In a pipe-lining crawler, hot isocyanate leaves a turning rotor through a hub. One central part must clamp the hub on and carry the liquid across the joint. Depths from the hub's outer face:
- Hub: bore 16 down to 26.5, then 13 to 31. An O-ring in the hub seals the 16 bore at 15.5.
- Outlet port: radial, at 22, at any angle.
- Joint between hub and rotor at 35, open to a tell-tale hole; no liquid may reach it.
- Rotor: bore 13 from 35 to 42, then M12 × 1.5 to 62. Liquid comes up its middle.
- Seals to use: O-rings 10.5 × 1.5.
- A 4 mm locking pin presses on the side at 10.
- 140 bar working, 242 bar rating.
- Undone for cleaning. 20 a year.

It works like a banjo bolt: a screw with a bore. Liquid rises through a 5 mm bore and leaves by a 3.5 mm cross hole at 23 deep. The stem is 13 thick inside the 16 bore there, so a ring-shaped room leads to the port whatever angle the bolt stops at. The two mouths together, 19.2 mm², match the bore's 19.6.

Two O-ring grooves in the stem, one in the rotor and one in the hub, keep liquid from the joint between them.

Pressure on the 16 mm circle lifts the bolt with 201 mm² × 14 N/mm² = 2.8 kN. The weakest section is the 9.8 mm neck above the thread, with 55.8 mm² round the bore: 50 N/mm², or 87 at 242 bar, with the tightening on top. Turned from 420 and hardened, it also resists the locking pin. The 34 mm head has a 10 mm hexagon socket.

The part in build123d (millimetres):

```python
"""Hub bolt, head up. The hub's outer face is at z = 372, so a depth in the brief is 372 - z."""

from collections import namedtuple
from build123d import *

HUB_END = 372
HUB_PORTS = 350
BOLT_HEAD = (34, 11)
BOLT_TIP = 313
BOLT_PILOT = 354
STEM_D, STEM_SEATS, STEM_RINGS = 13, (330, 341, 345.5), (332.5, 342.2)  # the bolt's stem carries the isocyanate across the hub's joint, with a ring in the rotor and one in the hub
X = Vector(1, 0, 0)
Z = Vector(0, 0, 1)


def frame(origin, z_dir, x_dir=None):
    return Plane(origin=origin, x_dir=x_dir, z_dir=z_dir).location


def outline(points, plane=Plane.XY):
    """A polygon. A third number at a corner chamfers it, or rounds it if negative."""
    with BuildSketch(plane) as sketch:
        with BuildLine():
            Polyline(*[p[:2] for p in points], close=True)
        make_face()
        for u, v, size in (p for p in points if len(p) > 2):
            corner = sketch.vertices().sort_by_distance((u, v, 0))[0]
            chamfer(corner, size) if size > 0 else fillet(corner, -size)
    return sketch.sketch


def half_section(points):
    """The (radius, z) outline of a turned piece."""
    return outline(points, Plane.XZ)


def groove(r, z, width, floor):
    return [(r, z), (floor, z), (floor, z + width), (r, z + width)]


def prism(a, b, flats, sides=6, mode=Mode.ADD):
    with BuildSketch(Plane(origin=a, z_dir=Vector(b) - Vector(a))) as section:
        RegularPolygon(flats / 2, sides, major_radius=False, rotation=45 * (sides == 4))
    extrude(section.sketch, (Vector(b) - Vector(a)).length, mode=mode)


Hole = namedtuple("Hole", "at way d depth kind pitch sink ream")


def holes(points, way, d, depth, kind="through", pitch=0, sink=0, ream=False):
    return [Hole(Vector(p), Vector(way), d, depth, kind, pitch, sink, ream) for p in points]


def drill_of(hole):
    """Diameter of the hole's drill, and the depth of its full diameter."""
    if hole.pitch:
        return round((hole.d - hole.pitch) * 10 + 0.01) / 10, hole.depth + 1.6 * hole.pitch * (hole.kind != "through")
    if hole.ream:
        return round(round(hole.d, 1) - (0.25 if hole.d > 13 else 0.2), 2), hole.depth + 0.6 * (hole.kind == "blind")
    return hole.d, hole.depth


def drill(table):
    """Cuts a table of holes from the piece being built."""
    cutters = []
    for hole in table:
        r, (d, deep) = hole.d / 2, drill_of(hole)
        mouth = [(hole.sink / 2, 0), (r, hole.sink / 2 - r)] if hole.sink else [(r, 0)]
        end = [(0, hole.depth)]
        if hole.kind != "through":
            end = [(d / 2, hole.depth), (d / 2, deep)] * (d < hole.d) + [(0, deep + 0.3 * d * (hole.kind == "blind"))]
        section = half_section([(0, 0), *mouth, (r, hole.depth), *end]).face()
        cutters.append(Solid.revolve(section, 360, Axis.Z).moved(frame(hole.at, hole.way)))
    add(cutters, mode=Mode.SUBTRACT)


BOLT_PILOT_R = 8
BOLT_TOP, BOLT_SOCKET = HUB_END + BOLT_HEAD[1], (10, 6)
STEM_R, STEM_START = STEM_D / 2 - 0.03, STEM_SEATS[0] + 0.5
BOLT_NECK, STEM_GROOVES = (STEM_START - 2.65, 2.65, 4.9), [(z, 2, STEM_D / 2 - 1.2) for z in STEM_RINGS]
HUB_BOLT = [(0, BOLT_TIP), (6, BOLT_TIP, 1), *groove(6, *BOLT_NECK)[:3], (STEM_R, STEM_START, 0.5), *[p for sizes in STEM_GROOVES for p in groove(STEM_R, *sizes)], (STEM_R, BOLT_PILOT),
            (BOLT_PILOT_R - 0.04, BOLT_PILOT, 0.6), (BOLT_PILOT_R - 0.04, HUB_END), (BOLT_HEAD[0] / 2, HUB_END), (BOLT_HEAD[0] / 2, BOLT_TOP, -2), (0, BOLT_TOP)]
HUB_BOLT_HOLES = (holes([(0, 0, BOLT_TIP)], Z, 5, HUB_PORTS - BOLT_TIP + 1, "blind") + holes([(0, 0, BOLT_TOP)], -Z, 10.3, 8, "blind")
                  + holes([(STEM_R, 0, HUB_PORTS - 1)], -X, 3.5, 2 * STEM_R))

with BuildPart() as bolt:
    revolve(half_section(HUB_BOLT), Axis.Z)
    drill(HUB_BOLT_HOLES)
    prism((0, 0, BOLT_TOP - BOLT_SOCKET[1]), (0, 0, BOLT_TOP), BOLT_SOCKET[0], mode=Mode.SUBTRACT)

result = bolt.part
```
